A motor's encoder reads a small disc magnet that turns with the shaft. Design the piece that carries this magnet on the shaft's end.

The datum is the shaft's rear shoulder, 12 mm across. From it a tail 7.96 across runs 7 mm back, with a flat 3.5 from the axis that starts 1 mm from the shoulder. The magnet is 10 across and 2.5 thick, magnetised across its diameter; its free face must lie 12.5 behind the shoulder, as the sensor stands just beyond. The piece turns behind a fixed ring with a 33.8 mm opening.

It runs at up to 3,000 rpm and about 100 °C, must not divert the magnet's field, and must never slip, since a slip is a false position. A fitter has to be able to take it off again. 5,000 a year.

Steel would draw the field away from the sensor, so the holder is brass C360, which is not magnetic and turns quickly from bar.

It is a plain cylinder, 15 across and 12.5 long, so with its front on the shoulder the magnet's face lands at the right distance without adjustment. The 8 mm bore has 0.04 of play on the tail, which lets the holder run at most 0.02 off centre. It is 8 deep, 1 more than the tail, so the shoulder always makes contact first.

The magnet is glued into a pocket 10.08 across and 2.5 deep, flush with the end. Two millimetres of brass remain between pocket and bore.

An M3 cross thread, 3.5 from the shoulder, takes a set screw onto the flat. The flat stops any slip only while the screw is tight, so the screw goes in with medium-strength threadlocker, which stands 100 °C and still lets it come out for repair. The wall gives it 3.5 mm of thread, seven turns.

The part in build123d (millimetres):

```python
"""Magnet holder. z = 0 is its face on the shaft's shoulder."""

from build123d import *

LEAD_IN = 0.5
GLUE = 0.04
TAIL_D = 8
TAIL_LEN = 7
HOLDER_D, HOLDER_LEN, SENSOR_MAGNET, SET_SCREW_AT = 15, 12.5, (10, 2.5), 3.5
ON_FLOOR = (Align.CENTER, Align.CENTER, Align.MIN)
HANGING = (Align.CENTER, Align.CENTER, Align.MAX)


def half_section(points):
    """A section to revolve about Z, through (radius, z) or (radius, z, corner radius)."""
    with BuildSketch() as section:
        Polygon(*[p[:2] for p in points], align=None)
        for r, z, radius in [p for p in points if len(p) == 3]:
            fillet(section.vertices().sort_by_distance((r, z, 0))[0], radius)
    return Plane.XZ * section.sketch


pocket, floor = SENSOR_MAGNET[0] / 2 + GLUE, SENSOR_MAGNET[1] - HOLDER_LEN
with BuildPart() as holder:
    Cylinder(HOLDER_D / 2, HOLDER_LEN, align=HANGING)
    chamfer(holder.edges().filter_by(GeomType.CIRCLE), LEAD_IN)
    CounterSinkHole(TAIL_D / 2, TAIL_D / 2 + LEAD_IN, TAIL_LEN + 1, 90)
    revolve(half_section([(0, -HOLDER_LEN), (pocket + 0.3, -HOLDER_LEN), (pocket, 0.3 - HOLDER_LEN), (pocket, floor), (0, floor)]), Axis.Z, mode=Mode.SUBTRACT)
    with Locations(Pos(Z=-SET_SCREW_AT) * Rot(X=-90)):
        Cylinder(3 / 2, HOLDER_D, align=ON_FLOOR, mode=Mode.SUBTRACT)

result = holder.part
```
